A short connecting piece carries the pull of a back-support frame to the wearer's vest, and lets his trunk pitch and twist. With the wearer bent until his back is level, the twist pin lies fore and aft; taking it as datum, the pitch pin lies 27 mm above it and 11 mm to the rear, at right angles to it; both are 5 mm pins. The vest's fork is 12.5 mm wide along the twist pin, clears a 7.4 mm radius round it, and stops a 10 mm thick tongue at 30° each way, while the frame's fork is 10.5 mm wide, clears 6.4 mm round the pitch pin, and stops a 12 mm wide arm, which runs down and forward from there at 54° to the twist pin, at the ends of 35°; the pull reaches 153 N, among sweat and dust, and 300 are made each year.

Two crossed pins and two forks settle most of this piece. What remains is to make it strong at its weaker hole without a costly blank.

I cut the profile by laser from 10 mm 6061 plate, so the plate's thickness fits the frame's fork and the profile's 12 mm width fits the vest's. Both holes are then drilled in a jig, since one runs through the cut edges. They are 5.1 mm, which leaves the pins free to turn, and have a lead-in at each end.

At worst the pull acts across the full 29 mm between the pins: 153 × 29 = 4.4 N m. The hole at the twist pin leaves 4.9 mm of the thickness, with a section modulus of 118 mm³, so the stress is about 38 MPa.

The heel ends square, 5 mm below the twist pin. Its corners reach 7.1 mm and pass inside the fork's clearance. The flat sides meet the forks' walls and end both movements, so no separate stops are needed.

The model, in CadQuery:

```python
"""Link. Its origin is on the twist pin, which lies along x."""

import math
import cadquery as cq

LEAD_IN = 0.5
TONGUE_W = 10
LINK_EYE, LINK_KNEE, LINK_W = (-11, 27), (0, 12), 12
LINK_HEEL, LINK_HOLE = 5, 5.1

dx, dz = LINK_EYE[0] - LINK_KNEE[0], LINK_EYE[1] - LINK_KNEE[1]

arm = (
    cq.Workplane("XZ")
    .center(LINK_KNEE[0] + dx / 2, LINK_KNEE[1] + dz / 2)
    .slot2D(math.hypot(dx, dz) + LINK_W, LINK_W, math.degrees(math.atan2(dz, dx)))
    .extrude(TONGUE_W / 2, both=True)
)

link = (
    cq.Workplane("XZ")
    .center(0, (LINK_KNEE[1] - LINK_HEEL) / 2)
    .rect(LINK_W, LINK_KNEE[1] + LINK_HEEL)
    .extrude(TONGUE_W / 2, both=True)
    .faces("<Z")
    .edges("|Y")
    .fillet(1)
    .union(arm)
)

twist_hole = cq.Workplane("YZ").circle(LINK_HOLE / 2).extrude(LINK_W / 2, both=True)
eye_hole = cq.Workplane("XZ").center(*LINK_EYE).circle(LINK_HOLE / 2).extrude(TONGUE_W / 2, both=True)

# Pin holes, with a lead-in at each end
result = (
    link.cut(twist_hole)
    .cut(eye_hole)
    .edges("%CIRCLE")
    .filter(lambda e: abs(e.radius() - LINK_HOLE / 2) < 1e-4)
    .chamfer(LEAD_IN)
)
```
